- Passes drive by friction from a pool cleaner's front tyre to its rear tyre.
- The TPU tyres are 171.6 across and 25 wide, with axles 240 apart. The idler's sprung axle may settle 30 to 38 below them, midway.
- The spring lifts it with 5.6 N. The rear wheel bears about 0.9 N on the floor.
- Datum across the width: the bearing's inner face. Tyres run from 10.1 inboard to 14.9 outboard.
- Bearing: 10 × 22 × 6, held by its outer ring.
- Outboard, a retaining screw's 27 mm head starts at 10.1. Inboard, a fixed 27 mm shield starts at 3.4 at its rim, and its face slopes to 2.8 at its 13.5 mm neck; it must keep the idler from slipping off inward.
- Sandy water, about 65 rpm, 100,000 a year.

The diameter follows from where the axle may settle. With a radius of 39 mm the centres stand 124.8 mm apart, so the idler rests √(124.8² − 120²) = 34 mm below the axles. In that shallow wedge the 5.6 N lift becomes about 10 N on each tyre, far more than the 0.9 N with which the rear wheel meets the floor.

It is moulded in ASA, with 90 fine ribs on the rim that bite the tyres through a film of water. The rim is 20 mm wide and stays within both tyres.

The bearing presses into a 21.92 mm seat. Behind it stands a 2.2 mm lip, 1.2 mm from the shield at the shield's rim and 0.8 mm at the lip's bore; the shield catches the idler if the press slips. A 28.2 mm well sinks the screw's head, with 1.2 mm under it. Low fins decorate the face.

The model, in CadQuery:

```python
"""Idler."""

from math import cos, pi, sin
import cadquery as cq

FILLET = 1.2
PRESS = 0.08  # what a seat in plastic is smaller than its pin or bearing
WEB = 2.5
BEARING_D = 22
BEARING_W = 6
RACE_OUT = 18
SEAT_D = BEARING_D - PRESS
CAP_D = 27
BIG_FIN = [(52, 31), (58, 13), (60, -7), (55, -23), (47, -29), (35, -27), (24, -20), (18, -10), (30, -1), (43, 13)]
SMALL_FIN = [(0, -34), (16, -42), (32, -49), (26, -57), (13, -61), (1, -57), (-4, -45)]
FIN_H = 0.7
IDLER_R = 39
IDLER_W = 20
IDLER_FACE = 105.5
IDLER_RIBS = 90
IDLER_SEAT = 93  # inner face of its bearing; this and IDLER_FACE count from the cleaner's middle plane


def turned(points):
    """The half section (radius, height) of a piece that is round about Z; a third number rounds that corner."""
    section = cq.Sketch().polygon([p[:2] for p in (*points, points[0])])
    for p in points:
        if len(p) > 2:
            corner = cq.selectors.NearestToPointSelector((p[0], p[1], 0))
            section = section.reset().vertices(corner).fillet(p[2])
    return section.reset()


def fins(size, height):
    """Three large and three small fins, as they stand on a wheel's face."""
    solids = []
    for points, tip in ((BIG_FIN, 7), (SMALL_FIN, 2)):
        p = [(x * size, y * size) for x, y in points]
        fin = cq.Workplane("XY").spline(p[:tip + 1]).spline([*p[tip:], p[0]]).wire().extrude(height)
        solids += [fin.rotate((0, 0, 0), (0, 0, 1), turn) for turn in (0, 120, 240)]
    return solids


def make_idler():
    """Its outer face is z = 0 and inboard is -Z; the brief's datum, the bearing's inner face, is z = -12.5."""
    seat, land, well, root = SEAT_D / 2, RACE_OUT / 2 + 0.3, CAP_D / 2 + 0.6, IDLER_R - 0.6
    floor, back = IDLER_SEAT - IDLER_FACE, IDLER_SEAT - IDLER_FACE - 2.2
    section = turned([
        (well + 0.1, 0), (root, 0, 0.6), (root - 0.2, -IDLER_W), (root - 2.3, -IDLER_W),
        (root - 2.6, -WEB, FILLET), (well + 2.4, -WEB, FILLET), (well + 2.3, -5.4, FILLET), (seat + 2.6, -5.4, FILLET),
        (seat + 2.5, back), (land, back), (land, floor), (seat, floor),
        (seat, floor + BEARING_W), (seat + 0.4, -3.6), (well, -3.6, FILLET)])
    part = cq.Workplane("XZ").placeSketch(section).revolve(360, (0, 0, 0), (0, 1, 0))

    # Ribs that grip the tyres
    corners = [(root - 0.3, -0.42), (IDLER_R, -0.16), (IDLER_R, 0.16), (root - 0.3, 0.42)]
    turns = [(r, 2 * pi * (k + part_of) / IDLER_RIBS) for k in range(IDLER_RIBS) for r, part_of in corners]
    ends = [
        cq.Wire.makePolygon([cq.Vector((r - less) * cos(a), (r - less) * sin(a), z) for r, a in turns], close=True)
        for z, less in ((-1, 0), (-IDLER_W, 0.25))]
    inside = cq.Workplane("XY").circle(root - 1.5).extrude(-IDLER_W - 1)
    ribs = cq.Workplane(obj=cq.Solid.makeLoft(ends, True)).cut(inside)
    part = part.union(ribs)

    for fin in fins(0.56, FIN_H - 0.2):
        part = part.union(fin)
    return part.cut(cq.Workplane("XY").circle(well + 0.1).extrude(1))


result = make_idler()
```
